Design the ring that joins the J2 reducer's output to the column below and seals the reducer's grease in. Datum is the reducer's output face; heights in mm, up positive.

- Output: Ø94 outside, twelve M4 threads on 84, a 67 x 1 O-ring in its face.
- Fixed ring: Ø118, screw heads down to +8. Fixed housing: Ø124, ends at +15.5.
- Ø30 input shaft: ends at -16.5. Its 30 x 42 x 7 bearing starts at -2, followed by a 0.5 shim and a 30 x 40 x 5 lip seal.
- Column flange: face at -11.5, Ø50 bore. Eight M5 screws from below at radius 56, 17.5° to each side of the four axes, and a 4 mm dowel at -81°.
- A loose cable guide in that bore has its top at -17.6 and must be kept in.
- A jig sets J2's zero: its 4 mm pin enters the ring's rim at 60°, at +3.

Worst tilt is 360 N m; torque is 50 N m, or 68 in a crash. Old grease leaves at the side. Yearly need: 400.

Everything here turns about one axis, and the bearing must run true to the reducer. A turned 6061 ring does that, with the Ø94 pilot and the bearing seat cut in one chucking.

The outside is Ø124, like the housing above, and ends 1 mm below it. A 2 mm skirt clears the fixed ring by 1 mm all round, and its floor lies 1 mm under the fixed screw heads.

Twelve M4 screws come from below. Their heads sink into 4.5 mm counterbores, so the column flange can seat flat. Tilt loads the worst one with 4 × 360 / (12 × 0.084) = 1.4 kN. The eight M5 threads, 12 mm deep, see about 4 × 360 / (8 × 0.112) = 1.6 kN.

A Ø49.96 spigot, 6 mm long, centres the flange and ends 0.1 mm above the cable guide, which keeps it in place. Two drillings lead from the grease space to an M6 drain thread in the rim.

The model, in build123d:

```python
"""J2 output ring; z = 0 lies 45 mm above the reducer's output face."""

import math
from typing import NamedTuple
from build123d import *

UP, DOWN = (0, 0, 1), (0, 0, -1)
PITCH = {3: 0.5, 4: 0.7, 5: 0.8, 6: 1, 8: 1.25}
CLEAR = {3: 3.4, 4: 4.5, 5: 5.5, 6: 6.6, 8: 9}
COUNTERBORE = {4: (8, 4.5), 5: (9, 5.5), 6: (11, 6.5)}
PLAY = 0.04  # comes off every spigot
LEAD_IN = 0.5
JIG_TIP = 0.3  # the point of a 118 degree drill, in diameters
SLOT_TRAVEL = 3  # for slotted holes, of which this ring has none
DOWEL_L = 12
DOWEL_TIGHT = 3.98


class Holes(NamedTuple):
    """A pattern of like holes: their mouths, the way that face looks, and how they are made."""
    name: str
    at: list
    out: tuple
    kind: str  # drill, ream, tap or slot
    d: float
    depth: float
    blind: bool = False
    sink: tuple = ()  # counterbore (diameter, depth), or countersink (diameter,)
    tip: float = 0.18  # the drill's point, in diameters


def on(z, points):
    return [(x, y, z) for x, y in points]


def both(size, middle=0):
    return (middle - size, middle + size)


def around(r, angles, x=0):
    return [(x + r * math.cos(math.radians(a)), r * math.sin(math.radians(a))) for a in angles]


def circle(pcd, count, start=0, x=0):
    return around(pcd / 2, [start + k * 360 / count for k in range(count)], x)


def radial(name, d, angle, z, kind, size, depth):
    """A blind hole in the rim of a ring of diameter d."""
    return Holes(name, on(z, around(d / 2, [angle])), (*around(1, [angle])[0], 0), kind, size, depth, True, tip=JIG_TIP)


def outline(corners):
    """A sketch through corners (x, y) or (x, y, radius)."""
    if sum(a[0] * b[1] - b[0] * a[1] for a, b in zip(corners, corners[1:] + corners[:1])) < 0:
        corners = corners[::-1]
    with BuildSketch() as sketch:
        Polygon(*[c[:2] for c in corners], align=None)
        for r in sorted({c[2] for c in corners if len(c) > 2 and c[2]}):
            fillet([sketch.vertices().sort_by_distance((c[0], c[1], 0))[0] for c in corners if len(c) > 2 and c[2] == r], r)
    return sketch.sketch


def chamfered(profile):
    """A turned section, (diameter, z) or (diameter, z, chamfer), as plain (radius, z) points."""
    profile = [p for p, before in zip(profile, profile[-1:] + profile) if p != before]
    points, plain = [Vector(p[0] / 2, p[1]) for p in profile], []
    for k, p in enumerate(profile):
        sides = (points[k - 1], points[(k + 1) % len(points)])
        plain += [points[k] + (q - points[k]).normalized() * p[2] for q in sides] if len(p) > 2 else [points[k]]
    return [(p.X, p.Y) for p in plain]


def turned(profile, mode=Mode.ADD):
    revolve(Plane.XZ * outline(chamfered(profile)), Axis.Z, mode=mode)


def tap_drill(h):
    """Diameter and depth of the hole that is drilled first."""
    if h.kind == "tap":
        return h.d - PITCH[h.d], h.depth + 2.5 * PITCH[h.d]
    return (h.d - 0.2, h.depth + 1) if h.kind == "ream" else (h.d, h.depth)


def pierce(*patterns):
    for h in patterns:
        mouths = [Plane(p, z_dir=h.out) for p in h.at]
        if h.kind == "slot":
            extrude([m.location * f for m in mouths for f in slot_face(h.d).faces()], amount=-h.depth, mode=Mode.SUBTRACT)
            continue
        core, deep = tap_drill(h)
        mouth = [(h.d, 0)] if not h.sink else [(h.sink[0], 0), (h.d, (h.d - h.sink[0]) / 2)] if len(h.sink) == 1 else [(h.sink[0], 0), (h.sink[0], -h.sink[1]), (h.d, -h.sink[1])]
        pilot = [(core, -h.depth), (core, -deep)] if h.kind != "drill" else []
        floor = pilot + [(0, -deep - h.tip * core)] if h.blind else [(0, -h.depth)]
        section = outline(chamfered([(0, 0), *mouth, (h.d, -h.depth), *floor]))
        cutter = Solid.revolve((Plane.XZ * section).face(), 360, Axis.Z)
        with Locations(*mouths):
            add(cutter, mode=Mode.SUBTRACT)


def slot_face(width):
    with BuildSketch() as slot:
        SlotCenterToCenter(SLOT_TRAVEL, width)
    return slot.sketch


class Gear(NamedTuple):
    """A hat-type strain wave reducer and its input shaft; z = 0 is the reducer's seat, and it hangs below."""
    size: int
    od: float
    ring: float  # depth of the outer ring
    depth: float  # to the output face
    pilot: float
    cup: float  # flexspline
    outer_pcd: float
    outer_m: int
    inner_pcd: float
    wave_w: float
    wave_pcd: float
    wave_m: int
    o_rings: tuple  # bores: seat, output
    journal: float
    flange_d: float
    flange_t: float
    bore: float
    seal_entry: float  # where a lip seal's lead-in begins, by DIN 3760
    pulley_seat: float
    pulley_z: float
    circlip: tuple  # thickness, groove diameter
    pipe: tuple  # diameter, wall


J2 = Gear(25, 118, 22, 34, 94, 63, 110, 4, 84, 11, 41, 3, (92, 67), 30, 48, 4, 24, 27, 28, 20, (1.5, 28.8), (22, 1))
GEAR_SCREWS = 12
INNER_M = 4
BEARING_W, BEARING_RISE = 7, 12  # 6808 and 6806: width, outside less bore
SEAT_PLAY = 0.01
SHIM = 0.5  # under the lower bearing, chosen for 0.05 of end play
SEAL_RISE = 10
SEAL_ROOM = 6
CLIP_ROOM = 2
GREASE_M, GREASE_THREAD, GREASE_WAY, GREASE_RISER = 6, 7.5, 3, 4  # a nipple above each reducer, a drain plug below it
ORIGIN_PIN, MARK = 4, (3, 0.3)  # H7 holes for the pins that set each joint's zero; index marks: diameter, depth


def bearing_stack(g, z, way, shim=0):
    """The stepped bore for a ball bearing and, beyond it, a lip seal, from z on."""
    bearing, seal, step = g.journal + BEARING_RISE + SEAT_PLAY, g.journal + SEAL_RISE, z + way * (BEARING_W + shim)
    return [(bearing, z, LEAD_IN), (bearing, step), (seal, step, 0.2), (seal, step + way * SEAL_ROOM), (g.journal + 2, step + way * SEAL_ROOM)]


def output_seat(g, seat):
    """From the skirt inward: room for the fixed screws' heads, pilot for the circular spline, room for the circlip, bearing and seal."""
    floor, face = seat - g.ring - g.outer_m - 1, seat - g.depth
    return [(g.od + 2, floor), (g.pilot, floor, LEAD_IN), (g.pilot, face), (g.cup - 1, face), (g.cup - 1, face - CLIP_ROOM), *bearing_stack(g, face - CLIP_ROOM, -1, SHIM)]


def grease_port(name, d, angle, z, r, face):
    """A thread in a ring's rim, and the two drillings that lead from it to the face that the grease lies on, at the radius r."""
    riser = Holes(f"{name} riser", on(face, around(r, [angle])), UP if face > z else DOWN, "drill", GREASE_RISER, abs(face - z) + GREASE_RISER / 2, True, tip=JIG_TIP)
    return [radial(name, d, angle, z, "tap", GREASE_M, GREASE_THREAD), radial(f"{name} passage", d, angle, z, "drill", GREASE_WAY, d / 2 - r), riser]


def index_mark(d, angle, z):
    return radial("index mark", d, angle, z, "drill", *MARK)


RUNNING_GAP = 1
J2_D = 124
J2_RING_Z = -29.5
J2_OUTPUT_Z = -56.5
J2_SEAT, OUTPUT_SPIGOT, OUTPUT_SPIGOT_L = -11, 50, 6
J2_ORIGIN_ANGLE, J2_ORIGIN_Z = 60, (-5.5, -42)  # with J2 at zero, a jig's two pins enter housing and output ring
J2_FACE, OUTPUT_TOP = J2_SEAT - J2.depth, J2_RING_Z - RUNNING_GAP
FLANGE_BOLTS = around(56, [face + a for face in range(0, 360, 90) for a in both(17.5)])
FLANGE_DOWEL = around(56, [-81])
J2_OUTPUT = [(J2_D, OUTPUT_TOP, LEAD_IN), (J2.od + 2, OUTPUT_TOP, LEAD_IN), *output_seat(J2, J2_SEAT),
             (J2.journal + 2, J2_OUTPUT_Z - OUTPUT_SPIGOT_L, LEAD_IN), (OUTPUT_SPIGOT - PLAY, J2_OUTPUT_Z - OUTPUT_SPIGOT_L, LEAD_IN), (OUTPUT_SPIGOT - PLAY, J2_OUTPUT_Z), (J2_D, J2_OUTPUT_Z, 0.3)]
J2_SPLINE_HOLES = Holes("circular spline screws", on(J2_OUTPUT_Z, circle(J2.inner_pcd, GEAR_SCREWS)), DOWN, "drill", CLEAR[INNER_M], J2_FACE - J2_OUTPUT_Z, sink=COUNTERBORE[INNER_M])
J2_OUTPUT_HOLES = [J2_SPLINE_HOLES, Holes("flange screws", on(J2_OUTPUT_Z, FLANGE_BOLTS), DOWN, "tap", 5, 12, True),
                   Holes("flange dowel", on(J2_OUTPUT_Z, FLANGE_DOWEL), DOWN, "ream", DOWEL_TIGHT, DOWEL_L / 2, True)]
J2_DRAIN = grease_port("grease drain", J2_D, 45, -51, 27, J2_FACE - CLIP_ROOM)
J2_OUTPUT_SIDE_HOLES = [*J2_DRAIN, radial("origin pin", J2_D, J2_ORIGIN_ANGLE, J2_ORIGIN_Z[1], "ream", ORIGIN_PIN, 4), index_mark(J2_D, -90, OUTPUT_TOP - 5)]

with BuildPart() as ring:
    turned(J2_OUTPUT)
    pierce(*J2_OUTPUT_HOLES, *J2_OUTPUT_SIDE_HOLES)

result = ring.part
```
